A group of motor-starting devices, about 1.2 kg with their rail and plug adapters, must come off a cabinet's upright mounting plate for repair while its neighbours, which begin 83 mm above and below the group's middle, stay in place. From that middle, the 3 mm plate has 12 mm square holes in columns 150 mm to the left and right and in rows at -47, 3 and 53 mm, and an M5 thread 125 mm right and 53 mm up. This carrier holds a 200 mm device rail centred 7 mm left and 7 mm down, and two adapters that snap into windows of 22 x 68 mm, 19 mm down, at 127 mm left and 116 mm right; wires need 33 mm of depth behind them, and 300 carriers are made yearly.

The group has to leave without disturbing the next one, so the carrier hangs on hooks and one screw secures it. It is a tray 298 x 150 x 35 mm in 1.5 mm galvanised DX51D, laser cut and folded, with 33.5 mm behind its face for wires.

The side walls end in four hooks with a 3.3 mm throat for the 3 mm plate. The upper two carry the weight. The lower two have 0.5 mm of play, so small errors of pitch do not matter.

To free the hooks, the tray is lifted 6.5 mm. It is 75 mm high from its middle, so 1.5 mm remain to the neighbour above.

The screw goes through a tab that lies on the plate, and bars this lift. A 12 mm hole in the face lets the screw and driver through. The tab is folded before its wall.

The upper and lower walls are only 17 mm deep elsewhere, which leaves a way for wires along the plate.

CAD program (FreeCAD, mm):

```python
"""Starter base. Places on the plate are given across from the plate's middle and up from the floor; the solid is drawn about the group's middle."""

import FreeCAD as App
import Part
from FreeCAD import Vector

SHEET = 1.5
BEND_R = 2  # inside radius
PITCH = 25  # of the slots in the device rail
CLEAR = 6.2
SMALL_PILOT = 3.2
PLATE_T = 3
GRID, GRID_HOLE = 50, 12
GRID_ROWS = range(300, 1901, GRID)
BASE_D, BASE_LIP = 35, 17  # wiring space behind a module's face
HOOK_PLAY = 0.5
RAIL_SCREW = 25  # twice the least distance of a screw from the rail's end
ADAPTER_WINDOW = (22, 68)
X, Y, Z = Vector(1, 0, 0), Vector(0, 1, 0), Vector(0, 0, 1)
AXES = {"X": X, "Y": Y}
TURNS = {"X": App.Rotation(Vector(1, 1, 1), 120), "Y": App.Rotation(X, 90)}
BOTH = (-1, 1)


def outline(points):
    spots = [Vector(*p) for p in points]
    return Part.Face(Part.makePolygon(spots + spots[:1]))


def folded(points, t):
    """Section of sheet t thick that lies left of the line through the points, which turns left by right angles."""
    spots = [Vector(x, y, 0) for x, y in points]
    ways = [(b - a).normalize() for a, b in zip(spots, spots[1:])]
    radius = BEND_R + t
    edges = []
    for side in (0, t):
        last = spots[0] + Z.cross(ways[0]) * side
        for corner, a, b in zip(spots[1:], ways, ways[1:]):
            centre = corner - a * radius + b * radius
            arc = [centre - Z.cross(way) * (radius - side) for way in (a, (a + b).normalize(), b)]
            edges.append(Part.LineSegment(last, arc[0]).toShape())
            edges.append(Part.Arc(*arc).toShape())
            last = arc[2]
        edges.append(Part.LineSegment(last, spots[-1] + Z.cross(ways[-1]) * side).toShape())
    for end in (0, -1):
        edges.append(Part.LineSegment(spots[end], spots[end] + Z.cross(ways[end]) * t).toShape())
    return Part.Face(Part.Wire(Part.sortEdges(edges)[0]))


def ends(x, y, length):
    """The two screws of a rail."""
    reach = (length / 2 - RAIL_SCREW / 2) // PITCH * PITCH
    return [(x + s * reach, y) for s in BOTH]


def prism(axis, face, start, end):
    """Extrudes a face along an axis. It lies on the other two: X: y, z; Y: x, z."""
    place = App.Placement(AXES[axis] * start, TURNS[axis])
    return face.transformed(place.toMatrix()).extrude(AXES[axis] * (end - start))


def holes(points, d, start, end):
    return [Part.makeCylinder(d / 2, end - start, Vector(x, y, start)) for x, y in points]


def arch(w, top, foot, t):
    return folded([(w / 2, foot), (w / 2, top), (-w / 2, top), (-w / 2, foot)], t)


def relief_of(t):
    """How far a corner's relief reaches from the outer face: half a thickness past the bend."""
    return BEND_R + 1.5 * t


def middle(box):
    return (box[0] + box[1]) / 2, (box[2] + box[3]) / 2


def within(box, points):
    """Points of the plate, from the middle of a module."""
    return [(p[0] - middle(box)[0], p[1] - middle(box)[1]) for p in points]


def hooked_tray(box, depth, t):
    """A tray whose side walls end in four hooks for the grid; neighbours share a column of holes."""
    w, h, relief = box[1] - box[0] - 2, box[3] - box[2], relief_of(t)
    tray = prism("Y", arch(w, depth, 0, t), relief - h / 2, h / 2 - relief)
    parts = [prism("X", arch(h, depth, depth - BASE_LIP, t), relief - w / 2, w / 2 - relief)]
    rows = [y for y in GRID_ROWS if box[2] + relief + GRID_HOLE <= y <= box[3] - relief + 1]
    for y, play in ((rows[0], HOOK_PLAY), (rows[-1], 0)):
        seat, throat = y - middle(box)[1] - GRID_HOLE / 2, -PLATE_T - 0.3
        hook = outline([(seat + play, 0), (seat + play, throat), (seat - 4.5, throat), (seat - 6, throat - 1),
                        (seat - 6, throat - 5), (seat + 5, throat - 5), (seat + 5, 0)])
        parts.append(prism("X", hook, -w / 2, t - w / 2))
        parts.append(prism("X", hook, w / 2 - t, w / 2))
    return tray.multiFuse(parts).removeSplitter()


def module_base(box, lock, rails, adapters):
    wall, face = (box[3] - box[2]) / 2, (BASE_D - SHEET, BASE_D)
    (x, y), = within(box, [lock])
    tab = [(y - 8, 0), (wall, 0), (wall, BASE_D - BASE_LIP)]  # for the screw that bars lifting
    part = hooked_tray(box, BASE_D, SHEET)
    part = part.fuse(prism("X", folded(tab, SHEET), x - 10, x + 10)).removeSplitter()

    cuts = holes([(x, y)], CLEAR, 0, SHEET)
    cuts += holes([(x, y)], 12, *face)
    cuts += holes(within(box, [p for rail in rails for p in ends(*rail)]), SMALL_PILOT, *face)
    w, h = ADAPTER_WINDOW
    for ax, ay in within(box, adapters):
        cuts.append(Part.makeBox(w, h, SHEET, Vector(ax - w / 2, ay - h / 2, face[0])))
    return part.cut(cuts).removeSplitter()


result = module_base(box=(275, 575, 1172, 1322), lock=(550, 1300), rails=[(418, 1240, 200)],
                     adapters=[(298, 1228), (541, 1228)])
Part.show(result)
```
